This floor frame carries an electric ankle exerciser and lets its drive housing swing between lying and seated use. Positions count from the pivot axis, X toward the toes and Z up; the axis stands 160 mm above the floor, on rubber feet 10 mm high with M4 screws. The housing is 158 mm wide, needs 4 mm beside each wall, and when lying must be supported under its floor at Z -133, which runs from X -56 back to -256. On each side an M8 screw holds a stub axle on the axis, against a steel doubler 44 mm across and 2 mm thick, which is spot-welded to the frame's inside afterwards, takes up 2 of the housing's 4 mm there and spreads the axle's bending moment. An M10 bush for a locking pin sits on each side at X -40.7, Z -30.7. The far side also takes an M5 friction bolt at X -21.2, Z -31.5. A seated user leans with 500 N about 126 mm ahead of the axis, which puts 620 N on each pin. We need 2,000 a year for dry rooms.

Two cheeks joined by a floor make a U, which I laser cut and fold from 2 mm S235; 2,000 a year doesn't call for a press tool. The cheeks stand 170 mm apart outside, which leaves the housing its 4 mm on both sides, and 2 mm at the doublers. Each ends in a round head of 29 mm radius about the axis.

The front feet sit at X 131, so a user who leans 126 mm ahead stays inside them. The rear ones are at X -118. At the rear edge a lip 120 mm wide is folded up to Z -133, where the lying housing rests on it.

A pin's 620 N on the 10.2 mm hole in 2 mm sheet is 30 MPa, so the cheek needs no thickening there. The pivot holes are 8.4 mm for M8, and let the axles find their line before they are tightened. Slots, a star and a drop are cut in each cheek.

CAD program (CadQuery, mm):

```python
"""Base."""

from math import asin, atan2, cos, degrees, dist, hypot, radians, sin
import cadquery as cq

SHEET, BEND_R = 2, 2
CORNER = SHEET + BEND_R
M4_HOLE = 4.5
M5_HOLE = 5.3
BASE_HALF = 85
POSTURE_R, POSTURE_AT = 51, 217
FRICTION_R, FRICTION_AT = 38, 236  # a sprung bolt on the far side brakes the posture with 7.7 N m and ends its swing
BASE_FLOOR, BASE_REAR, BASE_FRONT = -150, -128, 148
BASE_SIDE = [(BASE_REAR, BASE_FLOOR, 0), (BASE_FRONT, BASE_FLOOR, 0), (BASE_FRONT - 42, -135, 42), (85, -22, -58), (0, 0, 29), (44, -61, 102), (-104, -56, -38), (BASE_REAR + 30, -128, 30)]
BASE_SLOTS = [(-18, -90, 59, 77, 9), (5, -97, 43, 77, 9), (48, -113, 11, 77, 9)]
BASE_STAR = (26.5, -103.5, 14, 8.4, 106)
BASE_DROP = [(72, -117.5, 3.5), (87, -121, 1.8)]
LIP_HALF = 60  # the lying housing rests on this lip
FEET = [(x, y) for x in (-118, 131) for y in (-62, 62)]  # rubber feet
HOUSING_FLOOR = -133
PIVOT_HOLE = 8.4
INDEX_SEAT = 10.2


def polar(r, angle, centre=(0, 0)):
    return centre[0] + r * cos(radians(angle)), centre[1] + r * sin(radians(angle))


def tangents(circles):
    """Start, end and heading of each straight run from one circle to the next."""
    runs = []
    for (ax, ay, ar), (bx, by, br) in zip(circles, circles[1:]):
        heading = degrees(atan2(by - ay, bx - ax) - asin((br - ar) / hypot(bx - ax, by - ay)))
        runs.append((polar(ar, heading - 90, (ax, ay)), polar(br, heading - 90, (bx, by)), heading))
    return runs


def turn(r, before, after):
    return (after - before) % 360 if r > 0 else -((before - after) % 360)


def outline(circles):
    """The side view outline around a closed chain of circles."""
    runs = tangents([*circles, circles[0]])
    wire = cq.Workplane("XZ").moveTo(*runs[-1][1])
    for (x, y, r), before, after in zip(circles, runs[-1:] + runs, runs):
        if dist(before[1], after[0]) > 1e-6:
            wire = wire.threePointArc(polar(r, before[2] + turn(r, before[2], after[2]) / 2 - 90, (x, y)), after[0])
        wire = wire.lineTo(*after[1])
    return wire.close()


def across(profile):
    """A side view, drawn through both walls."""
    return profile.extrude(BASE_HALF + 1, both=True)


def trough(half, floor, radius):
    """A long block with its two lower edges rounded."""
    return (
        cq.Workplane("XY", origin=(0, 0, floor))
        .box(320, 2 * half, 200, centered=(True, True, False))
        .edges("|X and <Z")
        .fillet(radius)
    )


def channel(side, half, floor):
    """A folded U along X with the outline of its two walls."""
    folded = trough(half, floor, CORNER).cut(trough(half - SHEET, floor + SHEET, BEND_R))
    return folded.intersect(across(outline(side)))


def end_wall(x, floor, top, half):
    """A wall folded up from the floor's -X end."""
    return (
        cq.Workplane("XZ")
        .moveTo(x + 1, floor)
        .lineTo(x, floor)
        .tangentArcPoint((-CORNER, CORNER))
        .lineTo(x - CORNER, top)
        .lineTo(x - BEND_R, top)
        .lineTo(x - BEND_R, floor + CORNER)
        .tangentArcPoint((BEND_R, -BEND_R))
        .lineTo(x + 1, floor + SHEET)
        .close()
        .extrude(half, both=True)
    )


base = channel(BASE_SIDE, BASE_HALF, BASE_FLOOR)

for x, y, length, angle, width in BASE_SLOTS:
    base = base.cut(across(cq.Workplane("XZ").center(x, y).slot2D(length + width, width, angle)))

x, y, outer, inner, angle = BASE_STAR
star = [polar(inner if k % 2 else outer, angle + 36 * k, (x, y)) for k in range(10)]
base = base.cut(across(cq.Workplane("XZ").polyline(star).close()))
base = base.cut(across(outline(BASE_DROP)))

base = base.cut(across(cq.Workplane("XZ").circle(PIVOT_HOLE / 2)))
base = base.cut(across(cq.Workplane("XZ").moveTo(*polar(POSTURE_R, POSTURE_AT)).circle(INDEX_SEAT / 2)))
# far wall only
base = base.cut(
    cq.Workplane("XZ").moveTo(*polar(FRICTION_R, FRICTION_AT)).circle(M5_HOLE / 2).extrude(-(BASE_HALF + 1))
)

base = base.union(end_wall(BASE_REAR, BASE_FLOOR, HOUSING_FLOOR, LIP_HALF))
base = base.cut(
    cq.Workplane("XY", origin=(0, 0, BASE_FLOOR)).pushPoints(FEET).circle(M4_HOLE / 2).extrude(SHEET)
)

result = base
```
